- Seals the plastic cap on a robot's elbow drive against dust and splashes, IP54.
- The housing is a tube, Ø118 outside and Ø111.6 inside, cut off at 24° from square. The seal lies on this slanted end.
- The cap stops 2 mm above the end face, on posts inside the housing. Castings and posts may change this gap by 0.5 mm.
- A lip on the cap reaches into the tube, so nothing may stand inward of Ø111.6.
- The cap's four screws are drawn lightly, to 250 N each.
- The cap comes off for service, and the seal should stay on the housing.
- 500 a year.

A gap that varies by 0.5 mm under lightly drawn screws calls for something soft. I take 3 mm foam: at the nominal 2 mm it is squeezed by a third, and at 2.5 mm still by 0.5 mm.

A tube cut at 24° shows an ellipse, longer by 1 / cos 24° = 1.095. The outer edge is therefore 128.9 × 117.8 mm, and for the end face itself an inner ellipse of 122.2 × 111.6 mm would do: that keeps the foam 0.1 mm inside the housing's outer edge and flush with its bore.

Higher up, that ellipse alone does not keep the foam clear of the cap's lip. The foam's edges stand square to the slanted face, but the lip goes in along the tube. On the tube's longest side the free foam leans 3 × sin 24° = 1.2 mm inward of Ø111.6, where the lip catches it and can drag it into the bore. So the opening grows by 1.4 mm toward that side (3 × tan 24° = 1.34 mm), to a length of 123.6 mm: the inner ellipse is cut a second time, moved 1.4 mm that way. This leaves the foam 2.0 mm wide at that end and 3.4 mm at the other. The narrow end must go on the tube's longest side. On the shortest side the squeezed foam leans out and shows 0.7 mm past the housing.

The ring is flat with plain edges, so a steel-rule die cuts it in one stroke from self-adhesive sheet. The adhesive side goes on the housing, and the seal stays there when the cap is lifted.

The part in CadQuery (millimetres):

```python
"""Upper gasket."""

import math
import cadquery as cq

GASKET_T = 3
GASKET_W = 3.1
LIP_WAY = 1.4  # the opening is longer by this toward +x, the tube's longest side, where the free foam leans into the way of the cap's lip


def gasket_axes(d, slant):
    """Half axes of a gasket's outer and inner edge."""
    return [(r / math.cos(math.radians(slant)), r) for r in (d / 2 - 0.1, d / 2 - 0.1 - GASKET_W)]


d = 118
slant = 24
thick = GASKET_T

outer, inner = gasket_axes(d, slant)
opening = cq.Workplane("XY").ellipse(*inner).extrude(thick)
piece = (
    cq.Workplane("XY")
    .ellipse(*outer)
    .extrude(thick)
    .cut(opening)
    .cut(opening.translate((LIP_WAY, 0, 0)))
)

result = piece
```
